This part is the top of a small four-wheel robot. It ties four motor brackets together and carries the user's equipment. Positions are from its centre, x across and y along.

- Brackets below: M3 threads at x = ±66 and ±89, y = ±70 and ±100. Locating pegs, 3.3 mm across and 1.2 mm high, at x = ±78 and the same y. Toe error stays under 0.5 degrees.
- Wheels: they meet the floor at x = ±115, y = ±85. Their inner faces are at x = ±108.5 and rise above this part.
- Equipment: M3 screws at unknown spacings, over at least 170 x 260 mm.
- Wires pass down near x = 0, y = ±89.
- Load: 5 kg at the middle, with no more than 1 mm of sag. A wheel knock puts 2.7 N m into one bracket's 40 mm wide foot.
- Indoors; 500 a year.

Sag decides the thickness. For a 5052-H32 plate of 296 x 196 x 2.5 mm, 49 N at the middle gives 0.28 mm along the 170 mm between axles and 0.46 mm across the 230 mm between wheels. That is 0.74 mm before holes; at 2 mm thick it would be 1.45 mm.

A knock of 2.7 N m, taken by a 40 mm strip less two 3.5 mm openings, gives about 80 MPa, well under yield.

The plate stays flat and is laser cut, so 45 small holes and ten slots need no special tools. All small holes are 3.5 mm: they clear M3 and leave the pegs 0.1 mm a side, or about 0.4 degrees over their 30 mm spacing. The front brackets' inner screws pass through cross slots, which also take other equipment. Further slots lie across the ends and at 45 degrees in the corners. Wires use 12 mm holes at y = ±89. Cut and rounded corners leave no sharp points.

The model, in build123d:

```python
"""Deck. One flat plate, with its underside on z = 0."""

from build123d import *

WHEELBASE = 170
AXLE_Y = WHEELBASE / 2
FOOT_PITCH_ACROSS, FOOT_PITCH_ALONG, FOOT_FIRST = 30, 23, 9
PEG_IN = 20
DECK_L, DECK_W, DECK_T, DECK_CORNER, DECK_CORNER_R = 296, 196, 2.5, 7.5, 2
DECK_HOLE = 3.5
CROSS_SLOT_L, CROSS_SLOT_W, EDGE_MARGIN = 108, 4.5, 8.5
CORNER_SLOT_L, CORNER_SLOT_W, CORNER_SLOT_X, CORNER_SLOT_Y = 29, 4, 77, 128.5
CORNER_HOLE_MARGIN = 9
BRACKET_SLOT_L, BRACKET_SLOT_X = 38.5, 52
MIDDLE_HOLE_D, CABLE_HOLE_D, CABLE_HOLE_Y = 14, 12, 89
GRID_X = (15, 35, 55)  # columns of holes for the user's equipment
GRID_END_Y = 108
REAR_HOLE_Y = 128
LONE_HOLE = (-38, -56)


def deck_holes():
    """Round holes of the deck: (x, y, diameter)."""
    inner, outer = AXLE_Y - FOOT_PITCH_ACROSS / 2, AXLE_Y + FOOT_PITCH_ACROSS / 2
    screw_out = DECK_W / 2 - FOOT_FIRST
    screw_in = screw_out - FOOT_PITCH_ALONG
    half = [(x, end * y) for x in (screw_out, DECK_W / 2 - PEG_IN) for y in (inner, outer) for end in (-1, 1)]
    half += [(x, y) for x in (screw_in, GRID_X[2]) for y in (inner, outer)]
    half += [(GRID_X[0], end * y) for y in (inner, GRID_END_Y) for end in (-1, 1)]
    half += [(GRID_X[0], 0), (GRID_X[2], 0), (GRID_X[1], inner), (GRID_X[1], REAR_HOLE_Y)]
    half += [(DECK_W / 2 - CORNER_HOLE_MARGIN, end * (DECK_L / 2 - CORNER_HOLE_MARGIN)) for end in (-1, 1)]
    small = [(side * x, y, DECK_HOLE) for x, y in half for side in (-1, 1)] + [(*LONE_HOLE, DECK_HOLE)]
    return small + [(0, -CABLE_HOLE_Y, CABLE_HOLE_D), (0, 0, MIDDLE_HOLE_D), (0, CABLE_HOLE_Y, CABLE_HOLE_D)]


def deck_slots():
    """Slots of the deck: (x, y, length over all, width, angle)."""
    cross = [(0, end * (DECK_L / 2 - EDGE_MARGIN), CROSS_SLOT_L, CROSS_SLOT_W, 0) for end in (-1, 1)]
    corner = [(side * CORNER_SLOT_X, end * CORNER_SLOT_Y, CORNER_SLOT_L, CORNER_SLOT_W, -45 * side * end) for side in (-1, 1) for end in (-1, 1)]
    bracket = [(side * BRACKET_SLOT_X, -AXLE_Y + k * FOOT_PITCH_ACROSS / 2, BRACKET_SLOT_L, DECK_HOLE, 0) for side in (-1, 1) for k in (-1, 1)]
    return cross + corner + bracket


with BuildPart() as deck:
    with BuildSketch() as plan:
        Rectangle(DECK_W, DECK_L)
        chamfer(plan.vertices(), DECK_CORNER)
        fillet(plan.vertices(), DECK_CORNER_R)
        for x, y, d in deck_holes():
            with Locations((x, y)):
                Circle(d / 2, mode=Mode.SUBTRACT)
        for x, y, length, width, angle in deck_slots():
            with Locations((x, y)):
                SlotOverall(length, width, rotation=angle, mode=Mode.SUBTRACT)
    extrude(amount=DECK_T)

result = deck.part
```
